A robot's cable harness climbs the flat outer face of its upright arm and needs both protection and support there.

Datum: the arm's centre line at the lowest pair of threads, z up.
- M8 threads at 44 mm each side of the line, at z 0, 22, 376 and 398. The cover may use them, but all must stay reachable.
- The harness follows the centre line from z −84 to 486. It is in 28 mm conduit below z −56 and above z 462, and is about 17 mm thick between.
- An air elbow stands 14 mm off the face at z 426, and an earth screw sits at z 146.
- The harness must be fixed to the cover before the cover goes on.
- A person may lean on the middle with 500 N.
- The harness carries 200 V motor wires, so a metal cover must be earthed. The arm face is bare metal where the cover seats.
- It moves with the arm among cartons, so no sharp edges. Dust and wiping.
- Yearly need: 1,000.

A folded hat section gives the harness a tunnel and gets its stiffness from its depth. It is laser-cut from 3 mm S355, folded with six bends and painted, except under the feet, where bare metal earths it to the arm. The crown stands 39.5 mm clear of the arm face, enough for the conduit.

The crown is 46 mm wide along the middle and 70 mm at both ends, where the conduit enters and leaves. Four short feet carry 9 mm holes over all eight threads. Between the screws, 398 mm apart, 500 N makes 50 N m. On a section modulus near 2,300 mm³ that is about 22 MPa.

Six pairs of 4 × 8 mm slots take cable ties, so the harness is tied to the cover on the bench. In the middle it is drawn close to the crown, clear of the air elbow. The cut edges are broken by 0.3 mm. The crown's wide ends stand out 12 mm beyond its middle on each side, and square corners there, at z −51 and 453, could catch a carton or a hand. These four are therefore rounded to 4 mm, like the outer four.

The part in FreeCAD (millimetres):

```python
"""Arm cable cover. The brief's datum lies at x 0, z 214 here. The arm face is at y -215, and the cover stands off it toward -y."""

import math
import FreeCAD as App
import Part
from FreeCAD import Vector

X = Vector(1, 0, 0)
Y = Vector(0, 1, 0)
Z = Vector(0, 0, 1)
EDGE_BREAK = 0.3  # on cut edges, those of the holes too; at the ends of the bends it is undrawn
CLEAR = {3: 3.4, 4: 4.5, 5: 5.5, 6: 6.6, 8: 9, 10: 11, 12: 13.5, 16: 18}
ARM_FACE = -215
COVER_SCREWS = [(x, z) for x in (-44, 44) for z in (214, 612)]
ARM_THREADS = [(x, z) for x in (-44, 44) for z in (236, 590)]
COVER_TIES = (130, 158, 265, 568, 676, 700)
COVER_SLOTS = (10, 10, 10, 10, 15, 15)  # from the middle; the lower four keep clear of the bends
COVER_Y, COVER_SHEET = -257.5, 3


def outline(corners):
    """A polygon in the XZ plane, in which a third number rounds that corner."""
    points = [Vector(c[0], 0, c[1]) for c in corners]
    turns = []
    for i, corner in enumerate(corners):
        p = points[i]
        if len(corner) == 2:
            turns.append((p, p, []))
            continue
        radius = corner[2]
        u = (points[i - 1] - p).normalize()
        v = (points[(i + 1) % len(points)] - p).normalize()
        half = u.getAngle(v) / 2
        a = p + u * (radius / math.tan(half))
        b = p + v * (radius / math.tan(half))
        middle = p + (u + v).normalize() * (radius / math.sin(half) - radius)
        turns.append((a, b, [Part.Arc(a, middle, b).toShape()]))
    edges = []
    for i, (a, b, arc) in enumerate(turns):
        edges.append(Part.makeLine(turns[i - 1][1], a))
        edges += arc
    return Part.Wire(edges)


def box(a0, b0, a1, b1, *radius):
    return [(a0, b0, *radius), (a1, b0, *radius), (a1, b1, *radius), (a0, b1, *radius)]


def set_back(angle):
    """From the sharp corner to the bend. Bends have an inner radius of one thickness."""
    return COVER_SHEET * (2 if angle > 0 else 1) * math.tan(math.radians(abs(angle) / 2))


def leaf(corners, holes, seams):
    """A flat as a solid. The break runs round its outline and holes on both sides, except where a bend goes on."""
    solid = Part.Face(outline(corners)).extrude(Y * COVER_SHEET)
    for hole in holes:
        solid = solid.cut(Part.Face(hole).extrude(Y * COVER_SHEET))
    edges = []
    for edge in solid.Edges:
        if abs(edge.Vertexes[0].Y - edge.Vertexes[-1].Y) > 0.001:
            continue
        centre = edge.CenterOfMass
        if all(math.hypot(centre.x - x, centre.z - z) > 0.01 for x, z in seams):
            edges.append(edge)
    return solid.makeChamfer(EDGE_BREAK, edges)


def bend(x, start, end, angle):
    t = COVER_SHEET
    edge = Part.Face(Part.makePolygon([Vector(x, y, z) for y, z in box(0, start, t, end) + [(0, start)]]))
    centre = Vector(x, 2 * t if angle > 0 else -t, 0)
    return edge.revolve(centre, Z * math.copysign(1, angle), abs(angle))


def placed(shape, x, y, angle=0):
    return shape.transformed(App.Placement(Vector(x, y, 0), App.Rotation(Z, angle)).toMatrix())


crown, foot, ear, low, high, seat = 23, 31, 54, 172, 658, ARM_FACE - COVER_SHEET
t = COVER_SHEET
relief = 3 * t
middle = (low + high) / 2
angle = math.degrees(math.atan2(seat - COVER_Y, foot - crown))
width = math.hypot(seat - COVER_Y, foot - crown)
back, ear_back = set_back(angle), set_back(-angle)

# crown, with the bend reliefs in its outline
edge_x = crown - back
side = [
    (35, 106, 4), (35, low - relief, 4),
    (edge_x - t, low - relief), (edge_x - t, low), (edge_x, low),
    (edge_x, high), (edge_x - t, high), (edge_x - t, high + relief),
    (35, high + relief, 4), (35, 710, 4),
]
slots = [
    outline(box(s * x - 2, z - 4, s * x + 2, z + 4, 1))
    for s in (1, -1) for x, z in zip(COVER_SLOTS, COVER_TIES)
]
top = leaf(side + [(-x, *rest) for x, *rest in side[::-1]], slots, [(edge_x, middle), (-edge_x, middle)])
top = placed(top, 0, COVER_Y)

# flange
ears = ((200, 250), (576, high))
end_x = width - ear_back
(s0, e0), (s1, e1) = ears
flange = [
    (back, low), (width, low),
    (width, s0 - relief), (end_x - t, s0 - relief), (end_x - t, s0), (end_x, s0),
    (end_x, e0), (end_x - t, e0), (end_x - t, e0 + relief), (width, e0 + relief),
    (width, s1 - relief), (end_x - t, s1 - relief), (end_x - t, s1), (end_x, s1),
    (end_x, e1), (back, high),
]
seams = [(back, middle)] + [(end_x, (start + end) / 2) for start, end in ears]
pieces = [
    placed(bend(edge_x, low, high, angle), 0, COVER_Y),
    placed(leaf(flange, [], seams), crown, COVER_Y, angle),
]

# ears
for start, end in ears:
    holes = [
        Part.Wire(Part.makeCircle(CLEAR[8] / 2, Vector(x, 0, z), Y))
        for x, z in COVER_SCREWS + ARM_THREADS if x > 0 and start < z < end
    ]
    root = foot + ear_back
    corners = [(root, start), (root, end), (ear, end, 3), (ear, start, 3)]
    pieces.append(placed(bend(end_x, start, end, -angle), crown, COVER_Y, angle))
    pieces.append(placed(leaf(corners, holes, [(root, (start + end) / 2)]), 0, seat))

half = pieces[0].multiFuse(pieces[1:])
other = half.mirror(Vector(0, 0, 0), X)
result = top.multiFuse([half, other]).removeSplitter()
Part.show(result)
```
